The drive at one end of a cutting gantry needs a cover against sparks and dust. This part is its front and top; a second sheet closes the outer side and rear.

Take distances out from the table's wall, fore and aft from the carriage's middle, and up from the floor.

- Carrying plate: 96 to 115 out, front edge 218.5 forward, with M5 threads at heights 475 and 640. That edge slopes back at 45 degrees from about height 660.
- Above 900 the plate goes on up, from 40 forward to 95 aft.
- Drive: up to 235 out and 622 high.
- Second sheet: inner faces 263.5 out and 218.5 aft. Cover height: 440 to 900.
- Cables rise through the top, centred 135 aft and up to 247 out. The cover must come off without unplugging them.
- A switch, 89 to 151 out at height 524, must be visible from the front.
- 40 a year.

Front and top are one strip of DC01, 1.52 mm thick, laser-cut and folded three times. It rises from 440 to 670, leans back at 45 degrees to 825, goes up to 900 and turns level. That follows the carrying plate's edge and leaves the drive free. The strip is 167.5 mm wide and ends where the second sheet begins, ready for welding.

The top has two cut-outs. One passes the carrying plate with 1 mm on its three closed sides. The other is a slot 56 mm wide for the cables, open towards the table, so the cover slides outward off them with everything connected.

A window of 32 x 106 mm in the front shows the switch. Two 5.5 mm holes take the M5 screws. At 40 a year, folding needs no tool of its own. Powder coat follows welding.

The part in CadQuery (millimetres):

```python
"""Wall cover hood."""

import math
import cadquery as cq

SKIN = 1.52
SLAB = 19.05
BEND = 3  # inside radius
CLEAR = 5.5
BEAM, BEAM_FRONT, BEAM_Z = (135, 180), -40, 900
BEAM_REAR = BEAM_FRONT + BEAM[0]
UPRIGHT_U = 96
OUTER_U = UPRIGHT_U + SLAB
COVER_HALF, COVER_U, COVER_Z = 220, 265, (440, BEAM_Z)
COVER_KNEE, COVER_BROW = (-COVER_HALF, 670), (-65, 825)
COVER_SCREWS = (475, 640)
RISER_Y = 135
RISER_U = 190
RISER_SLOT = (128, 56)
SIGHT, SIGHT_AT = (32, 106), (135, 528)  # the slot in front of the home switch

# The section of the folded sheet
width = COVER_U - SKIN - UPRIGHT_U
drop = SKIN * math.tan(math.radians(22.5))
top = (COVER_BROW[0], COVER_Z[1])
top_in = (top[0] + SKIN, top[1] - SKIN)
brow_in = (COVER_BROW[0] + SKIN, COVER_BROW[1] - drop)
knee_in = (COVER_KNEE[0] + SKIN, COVER_KNEE[1] - drop)

hood = (
    cq.Workplane("YZ", origin=(UPRIGHT_U, 0, 0))
    .polyline([
        (COVER_HALF - SKIN, COVER_Z[1]),
        top,
        COVER_BROW,
        COVER_KNEE,
        (-COVER_HALF, COVER_Z[0]),
        (-COVER_HALF + SKIN, COVER_Z[0]),
        knee_in,
        brow_in,
        top_in,
        (COVER_HALF - SKIN, COVER_Z[1] - SKIN),
    ])
    .close()
    .extrude(width)
)
for corners, radius in (
    ((top_in, COVER_BROW, knee_in), BEND),
    ((top, brow_in, COVER_KNEE), BEND + SKIN),
):
    for y, z in corners:
        corner = cq.selectors.NearestToPointSelector((UPRIGHT_U + width / 2, y, z))
        hood = hood.edges("|X").edges(corner).fillet(radius)

beam_notch = cq.Workplane("XY").box(
    OUTER_U + 1 - UPRIGHT_U, BEAM_REAR - BEAM_FRONT + 2, SKIN, centered=False
).translate((UPRIGHT_U, BEAM_FRONT - 1, COVER_Z[1] - SKIN))

# open toward the table, so that the cover slides off the cables
riser_slot = (
    cq.Workplane("XY", origin=(RISER_U - RISER_SLOT[0] / 2, RISER_Y, COVER_Z[1]))
    .rect(2 * RISER_SLOT[0], RISER_SLOT[1])
    .extrude(-SKIN)
    .edges("|Z")
    .fillet(12)
)

sight = (
    cq.Workplane("XZ", origin=(SIGHT_AT[0], -COVER_HALF, SIGHT_AT[1]))
    .rect(*SIGHT)
    .extrude(-SKIN)
    .edges("|Y")
    .fillet(12)
)

screws = (
    cq.Workplane("XZ", origin=(0, -COVER_HALF, 0))
    .pushPoints([(UPRIGHT_U + SLAB / 2, z) for z in COVER_SCREWS])
    .circle(CLEAR / 2)
    .extrude(-SKIN)
)

result = hood.cut(beam_notch).cut(riser_slot).cut(sight).cut(screws)
```
